Top and sides of a robot's disinfectant tank, with a passage through the middle for mist. Datum: the weld plane with the tank's floor, 2 above that floor's inside.

- Floor: weld beads at radii 30 to 33 and 170 to 173.
- Hold 16 L, with the filling opening above that level.
- Mast: pipe 70 outside, 2.5 wall, pushed in 40 deep on the axis. Condensate runs back down through the passage.
- An 8 mm air tube stands at (-50, 69) and ends at 243.5; its end must stay open.
- Filler at (0, 105): a soft plug with a 57 stem and a flange 70 across, 4 thick, that should lie flush; a strainer basket 47 across with a 55 rim.
- A column in front leaves a radius of 180.
- Suction inside can reach 2.4 kPa. The tank must be airtight.
- 800 a year.

Polypropylene withstands the disinfectant and welds to a floor of the same plastic, so the joint between them needs no seal. It is moulded upright in even 3 mm walls and parts at the weld plane.

The roof's inside is at 251.5, which leaves 8 mm over the air tube. The ring between passage and outer wall has about 861 cm², so 16 L stands 186 mm deep, some 40 below the filler neck.

The passage joins roof and floor and props the roof. Taken as a strip 127 wide fixed at both edges, the roof sinks about 0.5 mm under 2.4 kPa.

At its top the passage widens to a 70.2 socket, 40 deep. The ledge below, 2.9 wide, carries the pipe's 2.5 wall.

The filler is sunk 4 for the plug's flange. Its neck tapers to 56, which squeezes the 57 stem, and a lip with a 48 opening holds the strainer.

CAD program (build123d, mm):

```python
"""Tank shell. The brief's datum, the weld plane, is at z = 582.5 here."""

from build123d import *

COVER = 3  # wall of the tank and its floor
BEAD = 2
TANK_R, TANK_Z, TANK_EDGE = 173, (577.5, 837), 8
FILLER_Y, FILLER_R, NECK_R, NECK_LOW = 105, 36, 28, 811
MAST_D = 70
MAST_SOCKET = 40


def turned(*points):
    """A solid of revolution about z, from (radius, z) corners."""
    with BuildPart() as part:
        with BuildSketch(Plane.XZ):
            Polygon(*points, align=None)
        revolve(axis=Axis.Z)
    return part.part


CHIMNEY_R = 30

low, top, w = TANK_Z[0] + COVER + BEAD, TANK_Z[1], COVER
seat, socket, crown = top - MAST_SOCKET, MAST_D / 2 + 0.1, TANK_R - 2.4
with BuildPart() as tank:
    with BuildSketch(Plane.XZ) as section:
        Polygon((TANK_R, low), (crown, top), (socket + 0.4, top), (socket, seat), (CHIMNEY_R + 2.2, seat), (CHIMNEY_R, low), (CHIMNEY_R + w, low),
                (CHIMNEY_R + w + 2.2, seat - w), (socket + w, seat - w), (socket + w + 0.4, top - w), (crown - w, top - w), (TANK_R - w, low), align=None)
        corners = section.vertices().filter_by(lambda v: v.X > crown - 5 and v.Y > seat).sort_by(Axis.Y)
        fillet(corners[1], TANK_EDGE)
        fillet(section.vertices().sort_by_distance(corners[0])[0], TANK_EDGE - w)
    revolve(axis=Axis.Z)
    with Locations((0, FILLER_Y)):  # sunk filler neck
        add(turned((0, top), (FILLER_R + w, top), (FILLER_R + w - 0.1, top - 4 - w), (NECK_R + w, top - 4 - w), (NECK_R + w - 0.3, NECK_LOW - w), (0, NECK_LOW - w)))
        add(turned((0, top), (FILLER_R, top), (FILLER_R - 0.1, top - 4), (NECK_R + 0.25, top - 4), (NECK_R, NECK_LOW), (NECK_R - 4, NECK_LOW),
                   (NECK_R - 4.1, NECK_LOW - w), (0, NECK_LOW - w)), mode=Mode.SUBTRACT)

result = tank.part
```
